- Encloses the back of a 102 mm television speaker, so that its rear wave can't cancel the front one.
- Datum: the speaker's centre, on the inner face of the panel that carries it; distances in mm, forward meaning towards the screen.
- Panel: flat, 3 thick, 176 high; its rear edge is 66 behind the centre. Holes for 4 mm screws lie 38 forward and 42 behind, at heights ±82.5.
- Speaker: reaches 34 in from the panel; four 8 mm bosses, 10 high, stand at ±40.75 both ways.
- Picture tube: leaves 60 of depth from the panel.
- Four leads, 1.5 to 2 thick, enter from the forward side beside the panel.
- 15 W of sound; must be airtight and not buzz.
- The same box serves the left and right speakers: 120,000 a year.

I use the room the tube leaves and go 52 mm deep, with 122 x 160 mm at the rim. That encloses about 0.87 litre before the speaker is counted, and leaves 15 mm behind the magnet.

It is a plain tub in HIPS, injection moulded and parted at its rim, with walls 2.5 mm thick and tapered 1.5 degrees. The upright corners have a 12 mm radius and the floor's edge 5 mm, which stiffens the walls against buzzing.

The screw bosses stand outside the tub, above and below, so they take no volume and no screw hole opens into it. They are 9 mm across and 16.5 mm deep. A 16 mm screw through the panel has 13 mm of thread in them.

A notch 9 mm wide and 2.4 mm deep in the forward rim lets the four leads lie side by side. Hot glue seals them there.

The rim is bedded on a 2 mm bead of solvent-free butyl sealant, laid all round it before the box is screwed on, inside the screws and joined to the glue in the notch. Along the upright sides the screws are 165 mm apart, and on a bare rim the two mouldings could gape and buzz between them. The bead can fill a gap of 1.2 mm across the 2.5 mm rim, and it stays soft, so the mouldings don't rattle on each other. Solvent would attack the HIPS.

The part in CadQuery (millimetres):

```python
"""Speaker box. The speaker's centre, on the panel's inner face, is at (-3, 218, 0); x points out through the panel, y to the rear and z up."""

import cadquery as cq

DRAFT = 1
PILOT = 0.82
BAFFLE_T = 3
SHELL, SHELL_BOSS, SHELL_HOLE = 2.5, 16.5, 14.5  # wall, depth of the screw bosses, depth of their holes
BOX_Y, BOX_L, BOX_H, BOX_DEEP = 220, 122, 160, 52
BOX_SCREWS = [(BOX_Y + y, z) for y in (-40, 40) for z in (-BOX_H / 2 - SHELL, BOX_H / 2 + SHELL)]


def pegs(plane, places, d, length, taper=0.5):
    """Drafted round bosses or core pins, d across at the plane."""
    return cq.Workplane(plane).pushPoints(places).circle(d / 2).extrude(length, taper=taper)


def box_form(inset):
    outline = (
        cq.Sketch()
        .rect(BOX_L - 2 * inset, BOX_H - 2 * inset)
        .vertices()
        .fillet(12 - inset)
        .reset()
    )
    return (
        cq.Workplane("YZ", origin=(-BAFFLE_T, BOX_Y, 0))
        .placeSketch(outline)
        .extrude(inset - BOX_DEEP, taper=1.5)
        .faces("<X")
        .edges()
        .fillet(5 - inset)
    )


rim = cq.Plane.named("YZ", origin=(-BAFFLE_T, 0, 0))  # bedded on a 2 mm bead of butyl sealant
# notch for the leads; they are sealed in it with hot glue
notch = cq.Workplane(rim).center(BOX_Y - BOX_L / 2, 0).rect(8, 9).extrude(-2.4, taper=5)
box = (
    box_form(0)
    .union(pegs(rim, BOX_SCREWS, 9, -SHELL_BOSS, DRAFT))
    .cut(box_form(SHELL))
    .cut(pegs(rim, BOX_SCREWS, 4 * PILOT, -SHELL_HOLE))
    .cut(notch)
)

result = box
```
